Needed: 50,000 handlebars a year for a child's tricycle, one each. The child steers with it, leans on it and hangs from it.

All distances are from the middle of the bar.

- The stem below is a 22 mm mild steel tube, its end shaped to sit against a 22 mm round.
- A lamp housing closes round the bar through 22.2 mm bores, out to 62 mm on each side.
- Soft grips, their bore narrowing from 21.5 mm at the mouth to 20.1 mm at the bottom, start at 103 mm on each side and take in 71.5 mm of bar. They must hold by stretch alone.
- Load: 200 N down at the end of one grip, 182 mm out, with no lasting bend.
- Rain, sweat and knocks against walls.

Every neighbour sits on one straight 22 mm line, so the bar is a sawn length of stock tube with no bends or holes. Mild steel S235 welds to the stem, and both are then powder coated as one piece.

The load's lever to the edge of the stem is 182 − 11 = 171 mm, which gives 34 Nm. With a 1.2 mm wall the section modulus is 387 mm³ and the stress 88 MPa, against a yield of 235 MPa. A thicker wall would only add weight.

The length is 348 mm, so each end stops 0.5 mm short of the bottom of its grip and the rubber covers the cut edge. The 60 µm coat brings the diameter to 22.12 mm. That still enters the housing's bores, and it stretches the grips by 0.6 mm at the mouth and 2 mm at the bar's end.

CAD program (FreeCAD, mm):

```python
"""Handlebar."""

import FreeCAD as App
import Part
from FreeCAD import Vector

LIGHT_WALL = 1.2
BAR_D = 22
BAR_L = 348

origin = Vector(0, 0, 0)
x_axis = Vector(1, 0, 0)

outer = Part.makeCylinder(BAR_D / 2, BAR_L / 2, origin, x_axis)
bore = Part.makeCylinder(BAR_D / 2 - LIGHT_WALL, BAR_L / 2, origin, x_axis)
half = outer.cut(bore)

result = half.fuse(half.mirror(origin, x_axis))
Part.show(result)
```
